Control units are wired on the bench, on a plate that then goes into the cabinet as one. Please design that plate.

Positions are from its centre, u across and v up:
- Four standoffs with M6 threads at u = ±245, v = ±335. They hold it 20 mm off the cabinet's back.
- Five drive units at u = −200, −120, −40, 60 and 160, each on two M4 screws at v = 140 and 320.
- Three mounting rails at v = 20, −150 and −300, and three wiring ducts at v = 105, −65 and −230. Each is held by M4 screws at u = ±210.
- The plate passes through a door opening of 570 × 770 mm.

The units weigh about 12 kg together. The plate is part of the earth path, so units must make contact with it. Units get exchanged from the front. Ten a year, for dry indoor use.

Nobody can reach a nut behind the plate once it is in the cabinet, so all 22 unit screws need threads in the plate itself. That sets the thickness: 5 mm gives an M4 seven turns. A 2 mm steel sheet would give fewer than three.

In 5052-H32, 520 × 700 × 5 mm weighs 4.9 kg, so one person can lift the wired plate of some 17 kg through the door opening. It leaves 25 mm a side in width and 35 mm in height.

The surface stays bare. Anodising or paint would insulate the units from earth, and the cabinet is dry.

Four 6.6 mm holes at the corners take the M6 screws, 15 mm from each edge. The corners are rounded 5 mm for the hands that carry it. Sharp from the laser, the edges of both faces could cut those hands with 17 kg on them, so they are deburred and broken 0.4 mm all round before the plate is wired.

The outline is laser-cut, and the threads are drilled and tapped in a jig.

CAD program (FreeCAD, mm):

```python
"""Backplate."""

import FreeCAD as App
import Part
from FreeCAD import Vector

BOTH = (-1, 1)
EDGE_BREAK = 0.4  # on the cut edges, for the hands that carry the plate
BACKPLATE_SIZE = (520, 700)
BACKPLATE = 5
BACKPLATE_BOLTS = (490, 670)
DRIVE_ROW, DRIVE_BOLT_PITCH, DRIVE_PLACES = 230, 180, (-200, -120, -40, 60, 160)
DIN_ROWS = (20, -150, -300)
DUCT_ROWS = (105, -65, -230)
ROW_BOLT_PITCH = 420
CLEAR = {4: 4.5, 5: 5.5, 6: 6.6, 8: 9}


def grid(width, height):
    return [(i * width / 2, j * height / 2) for i in BOTH for j in BOTH]


def through(points, thickness, d):
    return [Part.makeCylinder(d / 2, thickness, Vector(x, y, 0)) for x, y in points]


def rounded(width, height, thickness, radius):
    plate = Part.makeBox(width, height, thickness, Vector(-width / 2, -height / 2, 0))
    corners = [e for e in plate.Edges if abs(e.CenterOfMass.z - thickness / 2) < 0.01]
    return plate.makeFillet(radius, corners)


def break_edges(plate, thickness):
    rims = [e for e in plate.Edges if abs(e.CenterOfMass.z - thickness / 2) > 0.01]
    return plate.makeChamfer(EDGE_BREAK, rims)


DRIVE_BOLTS = [(u, DRIVE_ROW + s * DRIVE_BOLT_PITCH / 2) for u in DRIVE_PLACES for s in BOTH]
ROW_BOLTS = [(s * ROW_BOLT_PITCH / 2, v) for v in DIN_ROWS + DUCT_ROWS for s in BOTH]
BACKPLATE_HOLES = through(grid(*BACKPLATE_BOLTS), BACKPLATE, CLEAR[6])
BACKPLATE_TAPS = through(DRIVE_BOLTS + ROW_BOLTS, BACKPLATE, 4)  # M4, open to the thread's full diameter

part = rounded(*BACKPLATE_SIZE, BACKPLATE, 5)
part = break_edges(part, BACKPLATE)
part = part.cut(BACKPLATE_HOLES + BACKPLATE_TAPS)

result = part
Part.show(result)
```
